- Two of these lift a whole submersible, crew aboard, by a bridle.
- Datum: the eye's centre. The steel barrel, 1,350 mm outside diameter, has its axis 1,000 mm below; the lug's middle plane lies 250 mm to the side of that axis and parallel to it.
- Ahead: an upright steel collar, 609.6 mm outside diameter, top 210 mm below the eye. Its axis is 310 mm forward of the eye and meets the barrel's axis.
- Behind: a steel cross plate whose front face is 96.7 mm aft of the eye, top 75 mm below it.
- Shackle: 12 tonne, 35 mm pin, 51 mm jaw.
- Load: 105 kN each, twice static, up to 5 degrees sideways.
- Sea water and sling wear.
- Six a year.

The sideways pull settles the thickness. At 5 degrees it is 9.2 kN, acting 367 mm above the foot. On a foot 171 × 31.75 mm that bends with 117 MPa, and the direct pull adds 19 MPa. S355 yields at two and a half times the sum. The plate also sits well inside the 51 mm jaw.

I cut the lug from plate and weld it on three sides: to the barrel, the collar and the cross plate. At its inner face it fills the whole space between the last two, which gives the longest foot. At its outer face the round collar stands 46 mm off, which leaves an open groove for that weld.

The eye is a 38 mm bore in a 110 mm round. The steel beside the hole is 72 × 31.75 mm, so 105 kN gives 46 MPa. The foot is cut straight. Its inner edge meets the barrel, and the outer one stands about 13 mm off, which makes a deep groove for the weld.

The foot's two corners are clipped by 20 mm. Square ones would stand on the beads that join the collar and the cross plate to the barrel, and the lug couldn't seat. The collar's bead crosses the foot aslant, so a leg of 12 mm takes 18 mm of it. The clips cost 40 mm of the foot's 211 mm, and raise its stress by a quarter.

The model, in OpenSCAD:

```openscad
// Lifting lug. Stands on the barrel between the collar and the cross plate (SADDLE); drawn about its middle plane, y = 0.
// x runs forward, and z up from the height of the barrel's axis. The eye's centre is at x = -1490, z = 1000.

$fn = 96;
eps = 1;

HATCH_X = -1180;
PLATE = 15.88;
RIBS = [-690, -848.74, -1620, -2300, -2950, -3650, -4400];
RIB_FORE = [for (x = RIBS) x + PLATE / 2];
LIFT_Y = 250;
LIFTING_EYE = [-1490, 1000, 38, 110];  // x, z, bore, outside
LUG_T = 31.75;
LUG_CLIP = 20;  // off the foot's corners, to clear the beads of the collar and the cross plate
SADDLE = [350, 925, 25.4];
HULL_R = 675;
TRUNK_Z = [790, 1040];
TRUNK_COLLAR = [609.6, 38.1];

x = LIFTING_EYE[0];
z = LIFTING_EYE[1];
bore = LIFTING_EYE[2];
outside = LIFTING_EYE[3];
inner = LIFT_Y - LUG_T / 2;

foot = sqrt(pow(HULL_R, 2) - pow(inner, 2)) + 0.1;
fore = HATCH_X - sqrt(pow(TRUNK_COLLAR[0] / 2, 2) - pow(inner, 2)) - 0.1;
aft = RIB_FORE[2] + SADDLE[2];

module blank() {
    polygon([
        [aft, foot + LUG_CLIP],
        [aft + LUG_CLIP, foot],
        [fore - LUG_CLIP, foot],
        [fore, foot + LUG_CLIP],
        [fore, TRUNK_Z[0]],
        [x + outside / 2, z],
        [x - outside / 2, z],
        [aft, SADDLE[1]]
    ]);
    translate([x, z])
        circle(d = outside);
}

rotate([90, 0, 0])
    difference() {
        linear_extrude(height = LUG_T, center = true)
            blank();
        translate([x, z, 0])
            cylinder(d = bore, h = LUG_T + 2 * eps, center = true);
    }
```
